Inside our trap, flies leave a round chamber by a hole in the floor, but only if the light from below is the brightest thing they see. The chamber's roof is clear. Darken it over the hole, and leave it clear where flies come in, or they will not enter.

Seen from above, with angles anticlockwise about the roof's centre: the floor hole lies between 190° and 259°, and the entry between −4° and 64°. Roof and hole turn together, so these angles stay fixed. The roof is flat SAN out to a radius of 36.1 mm, with a round recess 10 mm across in the middle that must stay open. The outside of the roof is wiped with a damp cloth. At most 0.5 mm may be added to its height. Quantity: 200,000 a year.

Black self-adhesive PET film does the whole job: it blocks light, stands wiping and adds only 0.2 mm. Printing would need the curved, toothed cover to be held in a jig; film is cut flat, in one stroke of a steel-rule die.

The shape is a disc of 35.5 mm radius with a wedge of 138° cut away. Stuck on with the wedge centred at 70°, it leaves most of the entry clear and reaches at least 50° past the hole on both sides, so the flies near the hole are in the dark as well.

The edge stays 0.6 mm inside the flat of the roof, where it will not lift. A centre hole 10.4 mm across clears the recess by 0.2 mm all round. The four corners are rounded to 1 mm, because sharp corners of film peel first.

The model, in OpenSCAD:

```openscad
// Light mask.

$fn = 192;

MASK_R = 35.5;
MASK_HOLE_R = 5.2;
MASK_T = 0.2;
MASK_GAP = 138;
FILLET_R = 1;

function polar(r, angle) = [r * cos(angle), r * sin(angle)];

module gap() {
    translate([2, 0])
        polygon([[0, 0], polar(120, -MASK_GAP / 2), polar(120, MASK_GAP / 2)]);
}

module mask() {
    linear_extrude(height = MASK_T)
        offset(r = FILLET_R)
            offset(delta = -FILLET_R)
                difference() {
                    circle(r = MASK_R);
                    circle(r = MASK_HOLE_R);
                    gap();
                }
}

mask();
```
